The upper chain of a watch fob needs two links of this kind, so 40,000 a year. Datum: the link's centre, y along the chain.

- One copy is shut in a hollow end piece, 3 mm deep, and soldered. The end piece's wall, 0.3 mm thick, passes through the link. The legs leave through 1.7 mm notches, one centred 0.85 mm above its middle plane and the other 0.85 mm below.
- The other copy is linked on after plating, when nothing can be soldered.
- Every link next to it is of 1.5 mm wire. Two such wires must fit in the link together.
- The chain should lie flat on cloth.
- It carries 25 N without lasting bend.
- It is rose gold in colour, like the end piece, with no lead or nickel.

Plain ovals stand alternately flat and on edge. A twisted oval lets each link lie down beside the next, so the ends are turned 40° out of flat and the sides slope at 30°. The same twist carries one leg above the end piece's middle plane and the other below, as the notches need. Each quarter is two tangent arcs, which a wire bender can follow.

The centre line is 7.6 x 5.5 mm. In 1.5 mm wire that leaves 6.1 x 4.0 mm inside, room for two neighbouring wires.

A 0.1 mm seam lies at one end. In the soldered copy it is hidden in the end piece. In the other it stays open, and one side may have to take the whole pull: 25 x 2.75 / 0.331 = 208 MPa, plus 14 MPa direct. The twist adds to that, and I estimate 260 MPa. So the wire is hard phosphor bronze, plated with rose gold. A proof pull on samples should confirm it.

CAD program (FreeCAD, mm):

```python
"""Curb link."""

from math import cos, radians, sin, sqrt

import FreeCAD as App
import Part
from FreeCAD import Vector

SEAM = 0.1  # between the ends of a ring
LINK_WIRE = 1.5
LINK_W = 5.5
CURB_L = 7.6
LINK_TWIST, LINK_SLOPE = 40, 30  # degrees out of flat at the ends and at the sides


def tangent_arc(start, heading, end):
    """An arc from start to end that leaves along the unit vector heading."""
    chord = end - start
    toward = Vector(chord).normalize()
    middle = start + (heading + toward) * (chord.Length / 2 / (1 + heading.dot(toward)))
    return Part.Arc(start, middle, end).toShape()


def link_path(length):
    """A twisted oval with its seam at +y: each quarter is two tangent arcs, from an end to a side."""
    twist, slope = radians(LINK_TWIST), radians(LINK_SLOPE)
    end, across = Vector(0, length / 2, 0), Vector(cos(twist), 0, sin(twist))
    side, along = Vector(LINK_W / 2, 0, 0), Vector(0, -cos(slope), -sin(slope))
    chord, splay = side - end, 2 * (1 - across.dot(along))
    lead = chord.dot(across + along)
    reach = (sqrt(lead**2 + splay * chord.dot(chord)) - lead) / splay
    knee = (end + across * reach + side - along * reach) * 0.5
    tip = tangent_arc(end, across, knee)
    seam = tip.getParameterByLength(SEAM / 2)
    start = tip.valueAt(seam)

    edges = []
    point, heading = start, tip.tangentAt(seam)
    for target in (
        knee,
        side,
        Vector(knee.x, -knee.y, -knee.z),
        Vector(0, -length / 2, 0),
        Vector(-knee.x, -knee.y, knee.z),
        Vector(-LINK_W / 2, 0, 0),
        Vector(-knee.x, knee.y, -knee.z),
        Vector(-start.x, start.y, -start.z),
    ):
        edge = tangent_arc(point, heading, target)
        edges.append(edge)
        point, heading = target, edge.tangentAt(edge.LastParameter)
    return Part.Wire(edges)


path = link_path(CURB_L)
diameter = LINK_WIRE

first = path.Edges[0]
origin = first.valueAt(first.FirstParameter)
normal = first.tangentAt(first.FirstParameter)
profile = Part.Wire([Part.Circle(origin, normal, diameter / 2).toShape()])

result = path.makePipeShell([profile], True, False)
Part.show(result)
```
